Design the piece that links an air cylinder's rod to the two needles lying above the cylinder. Datum is the needles' line; x = 0 is where they cross the cloth face, and x grows outward.

At rest the needles, 2 mm thick and 50 long, run from x = 1 to 51, at y = 8 and -4.5. Inward of x = 18 the gripper's head guides them in 2.2 mm holes. The cylinder body fills x = 18 to 50, from 8 to 32 mm below the line. Its 6 mm rod ends in a flat face with an M3 hole at x = 60, 20 mm below the line. The rod draws everything 8.5 mm inward with up to 68 N. The needles then push into the cloth, and their depth must be adjustable down to nothing. Needles get replaced, so they must come out. Nothing may rise to the cloth, whose face slopes away from the needles' line at 20 degrees. We make 384 a year.

The rod pulls inward from behind the cylinder while the needles sit above it, so the part is an L: an arm over the body and a leg down to the rod. Milled 6061-T6 keeps the moving mass low.

Needle seats are 2.05 mm bores, 19 mm deep. Their floors take the thrust, and an M3 set screw from each side holds a needle so it can be changed. The arm's underside clears the cylinder by 1.5 mm. Fully in, its top edge is still 4.7 mm below the cloth face.

The leg is 6 mm thick and 25 mm wide. Where it meets the arm, 68 N acts 13.5 mm away: 918/150 = 6 MPa. The rod's screw has a 3.4 mm clearance hole, so the carrier can settle on the needles before it is tightened. Its head is sunk.

An M3 thread through the leg, 11 mm below the needles, takes a stop screw that meets the cylinder's end and sets the depth.

The model, in FreeCAD:

```python
"""Needle carrier. The needles lie along x at z = 0, and x = 0 is the middle of the contact face. It finds its place on the needles before the rod's screw is tightened."""

import math
import FreeCAD as App
import Part
from FreeCAD import Vector

G18 = 9.73  # pipe thread G1/8, ISO 228
PITCH = {3: 0.5, 4: 0.7, 5: 0.8, 6: 1.0, 8: 1.25, G18: 0.907, 12: 1.5, 16: 1.0}
TAP_DRILL = {3: 2.5, 4: 3.3, 5: 4.2, 6: 5.0, 8: 6.8, G18: 8.8, 12: 10.5, 16: 15.0}
CLEAR = {3: 3.4, 4: 4.5, 5: 5.5, 8: 9.0}
NEEDLE_STROKE = 8.5
HEAD_T = 25
FLANK = 18  # from the middle of the contact face to a cylinder's seat, along the needles
M3_SINK_D, M3_SINK = 6, 3.2
NEEDLE_L = 50
NEEDLE_HIDDEN = 1
NEEDLE_Y = (8, -4.5)
NEEDLE_SEAT = 2.05
BLOCK_L = 32
BLOCK_DROP = 20
CARRIER_NOSE, CARRIER_TOP, CARRIER_UNDER, CARRIER_FOOT = 32, 3.5, -6.5, -24.5
LEG_T, LEG_BEVEL, LEG_GAP = 6, 6, 1.5
LEG_AT = FLANK + BLOCK_L + NEEDLE_STROKE + LEG_GAP
GRUB_AT = 35.5
STOP_AT = -11
X = Vector(1, 0, 0)
Y = Vector(0, 1, 0)


def hole(shape, at, way, d, depth):
    return shape.cut(Part.makeCylinder(d / 2, depth, Vector(*at), way))


def tapped(shape, at, way, size, depth, drilled=None):
    shape = hole(shape, at, way, size, depth)
    return hole(shape, at, way, TAP_DRILL[size], drilled or depth + 3 * PITCH[size])


def carrier_outline():
    back = LEG_AT + LEG_T
    points = [(CARRIER_NOSE, CARRIER_UNDER), (LEG_AT, CARRIER_UNDER), (LEG_AT, CARRIER_FOOT), (back, CARRIER_FOOT),
              (back, CARRIER_TOP - LEG_BEVEL), (back - LEG_BEVEL, CARRIER_TOP), (CARRIER_NOSE, CARRIER_TOP)]
    points.append(points[0])
    return Part.Face(Part.makePolygon([Vector(x, -HEAD_T / 2, z) for x, z in points]))


part = carrier_outline().extrude(Y * HEAD_T)
for y in NEEDLE_Y:
    side = math.copysign(1, y)
    part = hole(part, (CARRIER_NOSE, y, 0), X, NEEDLE_SEAT, NEEDLE_HIDDEN + NEEDLE_L - CARRIER_NOSE)
    part = tapped(part, (GRUB_AT, side * HEAD_T / 2, 0), Y * -side, 3, HEAD_T / 2 - abs(y))
part = hole(part, (LEG_AT + LEG_T, 0, -BLOCK_DROP), X * -1, CLEAR[3], LEG_T)
part = hole(part, (LEG_AT + LEG_T, 0, -BLOCK_DROP), X * -1, M3_SINK_D, M3_SINK)
part = hole(part, (LEG_AT, 0, STOP_AT), X, 3, LEG_T)

result = part
Part.show(result)
```
